Design the beam that carries one rubber track's wheels beside a slope mower. Datum: x runs along the track from the middle roller, y outward from the track's centre, z up from the floor.

- Side plate: 6 mm thick, outer face at y −90, slots for 20 × 4 mm tabs at x ±130, z 153.
- Two idlers: radius 83, rim 26 wide, axles at z 113, sliding between x 283 and 327 on either end.
- Roller: radius 66, same rim, at x 0, z 96.
- Axle stacks 60 mm long, centred on y 0, held by M10 bolts between your part and a 4 mm cheek at y −34 to −30.
- Tabs 20 mm long enter your part: cheek at x ±240; 4 mm gussets at x ±178, y −66; 6 mm adjuster lugs at x ±212, z 113, from outside.

The track's guides pass below, so stay above z 60. The worst load is 1.6 kN upward at y 0, in mud and water. We need 800 a year.

The wheels hang 90 mm outside the plate that supports them, so the beam is a shelf welded to that plate, with a flange folded down for the axles. One 4 mm S355 blank, laser-cut and folded once, gives both.

If the root shares the load evenly, it sees 1,600 × 90 / (530 × 4² / 6) = 102 MPa. The gussets take the local peaks.

The wheels stand higher than the shelf. A window and two open notches, each 36 mm wide, let them through with 5 mm on each side of the rim. The flange has round ends and reaches down to z 79. Its slots are 56 × 11 mm, which gives an M10 bolt 46 mm of travel.

Tabs and slots set every neighbour for welding. Two 8 mm holes drain the shelf. The beam is the same end for end, so one part serves both sides.

The part in CadQuery (millimetres):

```python
"""Track beam. Shelf and outer flange; y = 0 is the track's middle, and the side plate is toward -y."""

import cadquery as cq

SIDE_T = 6  # side plates; every fold has one thickness of inside radius
PLATE = 4  # track beams and brackets
LEVER = 6  # cranks, arms and lugs
CLEAR = {3: 3.4, 4: 4.5, 5: 6, 6: 6.6, 8: 9, 10: 11}  # clearance holes
TAB_L, TAB_PLAY = 20, 0.3  # tabs locate welded plates in laser-cut slots
TRACK_Y = 387
TRACK_T = 15
TREAD_H = 15
IDLER_R = 83
ROLLER_R = 66
IDLER_Z, ROLLER_Z = IDLER_R + TRACK_T + TREAD_H, ROLLER_R + TRACK_T + TREAD_H
FORK_W = 60
BEAM_Z, BEAM_LOW, BEAM_X, SHELF_X = 155, 79, 346, 300
BEAM_Y, CHEEK_Y = TRACK_Y + FORK_W / 2 + PLATE, TRACK_Y - FORK_W / 2 - PLATE
SLOT_X, SLOT_L = 305, 56
WINDOW_W, WINDOW_L, NOTCH_X, DRAIN_X = 36, 136, 200, 100
GUSSET_X = 178
LUG_X = 212
BEAM_TAB_X, CHEEK_TAB_X, GUSSET_TAB = (-130, 130), (-240, 240), 24
SIDE_Y = 297
FOOT_X = 275


def axle_plate(y):
    """Outline of a beam's flange and of its cheek: round ends with the idlers' slots, and the roller's hole. The coat is masked where the axles are clamped."""
    height = 2 * (IDLER_Z - BEAM_LOW)
    return (
        cq.Workplane("XZ", origin=(0, y, 0))
        .pushPoints([(0, IDLER_Z)])
        .slot2D(2 * BEAM_X, height)
        .pushPoints([(-SLOT_X, IDLER_Z), (SLOT_X, IDLER_Z)])
        .slot2D(SLOT_L, CLEAR[10])
        .pushPoints([(0, ROLLER_Z)])
        .circle(CLEAR[10] / 2)
        .pushPoints([(-LUG_X, IDLER_Z), (LUG_X, IDLER_Z)])
        .rect(LEVER + TAB_PLAY, TAB_L + TAB_PLAY)
    )


inner, outer = SIDE_Y - TRACK_Y, BEAM_Y - TRACK_Y

shelf = (
    cq.Workplane("YZ")
    .moveTo(inner, BEAM_Z)
    .lineTo(outer - 2 * PLATE, BEAM_Z)
    .tangentArcPoint((2 * PLATE, -2 * PLATE))
    .lineTo(outer, IDLER_Z + 20)
    .lineTo(outer - PLATE, IDLER_Z + 20)
    .lineTo(outer - PLATE, BEAM_Z - 2 * PLATE)
    .tangentArcPoint((-PLATE, PLATE))
    .lineTo(inner, BEAM_Z - PLATE)
    .close()
    .extrude(SHELF_X, both=True)
)
flange = axle_plate(outer).extrude(PLATE)
tabs = (
    cq.Workplane("XY", origin=(0, 0, BEAM_Z - PLATE))
    .pushPoints([(x, inner - SIDE_T / 2) for x in BEAM_TAB_X])
    .box(TAB_L, SIDE_T, PLATE, centered=(True, True, False))
)

top = cq.Plane(origin=(0, 0, BEAM_Z))
openings = (
    cq.Workplane(top)
    .pushPoints([(x, CHEEK_Y + PLATE / 2 - TRACK_Y) for x in CHEEK_TAB_X])
    .rect(TAB_L + TAB_PLAY, PLATE + TAB_PLAY)
    .pushPoints([(-GUSSET_X, inner + GUSSET_TAB), (GUSSET_X, inner + GUSSET_TAB)])
    .rect(PLATE + TAB_PLAY, TAB_L + TAB_PLAY)
    .pushPoints([(0, 0)])
    .slot2D(WINDOW_L, WINDOW_W)
    .pushPoints([(-SHELF_X, 0), (SHELF_X, 0)])
    .slot2D(2 * (SHELF_X - NOTCH_X), WINDOW_W)
    .pushPoints([(-DRAIN_X, -45), (DRAIN_X, -45)])
    .circle(4)
    .extrude(-PLATE)
)
corner = (
    cq.Workplane(top)
    .polyline([(SHELF_X, inner), (FOOT_X - 10, inner), (SHELF_X, inner + 45)])
    .close()
    .extrude(-PLATE)
)

result = shelf.union(flange).union(tabs).cut(openings).cut(corner).cut(corner.mirror("YZ"))
```
